- Back plate of a fan wheel that drives cooling gas through a vacuum furnace. It carries the blades and passes the motor's torque to them.
- Datum: the wheel's axis.
- Hub: a seat of 84 diameter in front of a shoulder of 100. The disc lies against the shoulder.
- Ten blades stand on its front face, between radii 192 and 277. Each weighs 0.86 kg, with its centre at radius 230. A front ring shares their pull.
- 22 kW at 2,940 rpm.
- The finished wheel is drawn out rearward through a bore of 594.
- It runs in cooled inert gas up to 2 bar absolute and also stands in a vacuum of 0.01 Pa.
- Needed: 20 a year.

Outside diameter is held between two limits: the blades reach 277 mm radius, and the wheel must pass a 594 mm bore. At 560 mm the disc carries the blades to their tips and keeps 17 mm of air all round.

Speed loads it far more than torque, which is only 22,000 / 308 = 71 N m. Its own spin gives 0.825 × 7,850 × 308² × 0.28² = 48 MPa at the central hole. The ten blades pull with 188 kN in all. If the front ring takes half, the rest adds about 2 × 94,000 / (2π × 230 × 8) = 16 MPa at 8 mm thickness. S355 yields at 355 MPa and welds well.

The hole is 84.2 mm, which slips over the hub's seat and centres the disc for welding. There are no other holes to raise the stress.

A flat ring needs only a laser cut. The welded wheel is balanced and nickel-plated as a whole, because bare steel would rust and paint would give off gas in the vacuum.

The model, in FreeCAD:

```python
"""Fan disc."""

import FreeCAD as App
import Part
from FreeCAD import Vector

SEAM = 0.1  # fit-up gap on curved faces that are welded
FAN_D = 560
FAN_DISC = 8
FAN_SEAT = 84


def ring(outside, inside, z0, z1):
    base = Vector(0, 0, z0)
    boss = Part.makeCylinder(outside / 2, z1 - z0, base)
    bore = Part.makeCylinder(inside / 2, z1 - z0, base)
    return boss.cut(bore)


def make_fan_disc():
    return ring(FAN_D, FAN_SEAT + 2 * SEAM, 0, FAN_DISC)


result = make_fan_disc()
Part.show(result)
```
